Please design the running surface of a driven wheel for an indoor cleanroom robot. It sits on a knurled aluminium rim, 134 mm in diameter and 40 mm wide, whose axle runs 75 mm above the floor. The surroundings leave 50 mm of width.

The wheel carries up to 1.1 kN and passes on 54 N m at peak. It runs at up to 1.6 m/s and often turns on the spot, which scrubs the tread sideways. It must grip a smooth floor, leave no marks and shed as little as possible. We need 400 a year.

Grip, low wear and a lasting hold on the rim decide this part. I mould TPU straight on to the finished rim, so the knurl keys it and there is no separate ring to creep. The peak torque loads the joint with only 54 / 0.067 = 806 N over π × 134 × 40 mm², about 0.05 MPa.

The axle height sets the outside at 150 mm, which leaves 8 mm of tread on the rim. The width matches the rim's 40 mm, so no lip overhangs to tear.

The face is crowned by 0.5 mm. That keeps the contact toward the middle of the wheel, where turning on the spot scrubs it less, and lets the mould halves part at the largest diameter. The edges have a 3 mm radius, so they don't cut in or crumble on sills.

The model, in FreeCAD:

```python
"""Tread."""

import math
import FreeCAD as App
import Part
from FreeCAD import Vector

WHEEL_D = 150
WHEEL_W = 40
TREAD_EDGE_R, TREAD_CROWN = 3, 0.5
RIM_D = 134


def make_tread():
    r, half = WHEEL_D / 2, WHEEL_W / 2

    # crown arc: through the two tread edges and the middle of the tread
    crown_r = (half**2 + TREAD_CROWN**2) / (2 * TREAD_CROWN)
    crown_x = r - crown_r

    # edge rounding: tangent to the side face and to the crown
    edge_z = half - TREAD_EDGE_R
    a = math.asin(edge_z / (crown_r - TREAD_EDGE_R))
    edge_x = crown_x + (crown_r - TREAD_EDGE_R) * math.cos(a)
    crown_end_x = crown_x + crown_r * math.cos(a)
    crown_end_z = crown_r * math.sin(a)
    mid = (a + math.pi / 2) / 2
    mid_x = edge_x + TREAD_EDGE_R * math.cos(mid)
    mid_z = edge_z + TREAD_EDGE_R * math.sin(mid)

    top_out, top_in = Vector(edge_x, 0, half), Vector(RIM_D / 2, 0, half)
    bottom_in, bottom_out = Vector(RIM_D / 2, 0, -half), Vector(edge_x, 0, -half)
    crown_bottom = Vector(crown_end_x, 0, -crown_end_z)
    crown_top = Vector(crown_end_x, 0, crown_end_z)

    section = Part.Wire([
        Part.LineSegment(top_out, top_in).toShape(),
        Part.LineSegment(top_in, bottom_in).toShape(),
        Part.LineSegment(bottom_in, bottom_out).toShape(),
        Part.Arc(bottom_out, Vector(mid_x, 0, -mid_z), crown_bottom).toShape(),
        Part.Arc(crown_bottom, Vector(r, 0, 0), crown_top).toShape(),
        Part.Arc(crown_top, Vector(mid_x, 0, mid_z), top_out).toShape(),
    ])
    return Part.Face(section).revolve(Vector(0, 0, 0), Vector(0, 0, 1), 360)


result = make_tread()
Part.show(result)
```
